- Returns cold R134a vapour from the evaporator in a chiller's tank to the compressor below it.
- Datum: centre of the compressor's suction mouth; x forward, y right as seen from the front, z up, in mm. It opens upward, bore 8.04, 14 deep.
- Evaporator: mouth at (50, -115, -1.5), opening downward, bore 8.1, 8 deep. The tank is lowered on to the line, then both ends are brazed.
- The compressor moves on soft grommets; the tank is fixed.
- The line gets foam 6 thick against dew.
- Obstacles: a pump under the evaporator mouth, up to z = -78; a foam-covered hose, 35 across, running fore and aft at y = -55, its underside just above z = 0; another, upright, at (-24, -101); the compressor's accumulator, 20 radius under the datum, up to z = -15; a shelf at z = 111; the rear panel at x = -119.
- Up to 20 bar.
- 2,000 a year.

A hose crosses the direct way between the two mouths, and one of them shakes. The line therefore rises from the compressor, steps 60 mm to the rear, drops 100 mm and passes under the hose and over the pump. It then turns up into the evaporator. With its foam it clears the pump by about 22 mm.

This path is about 400 mm long for ends only 125 mm apart. The extra length and its bends in several planes let the compressor move without straining the joints.

Soft copper tube of 7.94 × 0.8 mm fits both sockets with 0.05 to 0.08 mm of brazing gap all round. At 20 bar the wall carries 2 × 6.34 / (2 × 0.8) = 8 MPa.

The four bends are right angles of 16 mm radius, two diameters. The last 37 mm stands straight up, so the evaporator's mouth can come down over it.

The model, in OpenSCAD:

```openscad
// Suction line. The origin is the centre of its end in the compressor, 8 mm below the brief's datum.

$fn = 96;

BOTTOM = 24;
SKIN = 1;
PLATE = 1.5;
BASE_Z = BOTTOM + SKIN;
BAY_Z = BASE_Z + PLATE;
TANK_X = 5;
SUCTION_TUBE = [7.94, 0.8];  // outer diameter, wall
COIL_R = 60;
COIL_LEAD = 35;
TAIL_Z = 220;
LINE_R = 16;
SOCKET_LAP = 8;
COMPRESSOR_X = -5;
COMPRESSOR_Y = 55;
ACCUMULATOR_X = -75;
SUCTION_STUB = [ACCUMULATOR_X, 0, 195];
TAIL = [-COIL_LEAD, -COIL_R];
COMPRESSOR = [COMPRESSOR_X, COMPRESSOR_Y, BAY_Z];

// The corners of the tube's path, in the product's frame.
START = COMPRESSOR + SUCTION_STUB - [0, 0, SOCKET_LAP];
SUCTION = [
    START,
    [START.x, START.y, 275],
    [-140, 50, 275],
    [-140, 50, 175],
    [TANK_X + TAIL.x, TAIL.y, 175],
    [TANK_X + TAIL.x, TAIL.y, TAIL_Z + SOCKET_LAP]
];

// Direction of the straight that leaves corner i.
function heading(points, i) =
    (points[i + 1] - points[i]) / norm(points[i + 1] - points[i]);

// A vector w, square to a, carried t degrees round the bend from a to b.
function turn(w, a, b, t) = w + (b * w) * (b * (cos(t) - 1) - a * sin(t));

// The two cross axes of the tube on straight i; the first straight rises along z.
function axes(points, i) =
    i == 0 ? [[1, 0, 0], [0, 1, 0]]
           : [for (w = axes(points, i - 1))
                 turn(w, heading(points, i - 1), heading(points, i), 90)];

// Centre and cross axes at each section of a path with square, rounded corners.
function centre_line(points, radius) = [
    [points[0], axes(points, 0)],
    for (i = [1 : len(points) - 2])
        let (a = heading(points, i - 1), b = heading(points, i), uv = axes(points, i - 1))
            for (t = [0 : 360 / $fn : 90])
                [points[i] - a * radius * (1 - sin(t)) + b * radius * (1 - cos(t)),
                 [for (w = uv) turn(w, a, b, t)]],
    [points[len(points) - 1], axes(points, len(points) - 2)]
];

function ring(section, r) = [
    for (j = [0 : $fn - 1])
        let (s = 360 * j / $fn)
            section[0] + r * (cos(s) * section[1][0] + sin(s) * section[1][1])
];

// A tube along a path: out along the outer skin, back along the bore.
module swept(path, d, wall) {
    last = len(path) - 1;
    rings = [
        for (k = [0 : last]) ring(path[k], d / 2),
        for (k = [last : -1 : 0]) ring(path[k], d / 2 - wall)
    ];
    count = len(rings);
    polyhedron(
        points = [for (r = rings) for (p = r) p],
        faces = [
            for (k = [0 : count - 1])
                for (j = [0 : $fn - 1])
                    let (k1 = (k + 1) % count, j1 = (j + 1) % $fn)
                        [k * $fn + j, k1 * $fn + j, k1 * $fn + j1, k * $fn + j1]
        ],
        convexity = 10
    );
}

swept(centre_line([for (p = SUCTION) p - SUCTION[0]], LINE_R),
      SUCTION_TUBE[0], SUCTION_TUBE[1]);
```
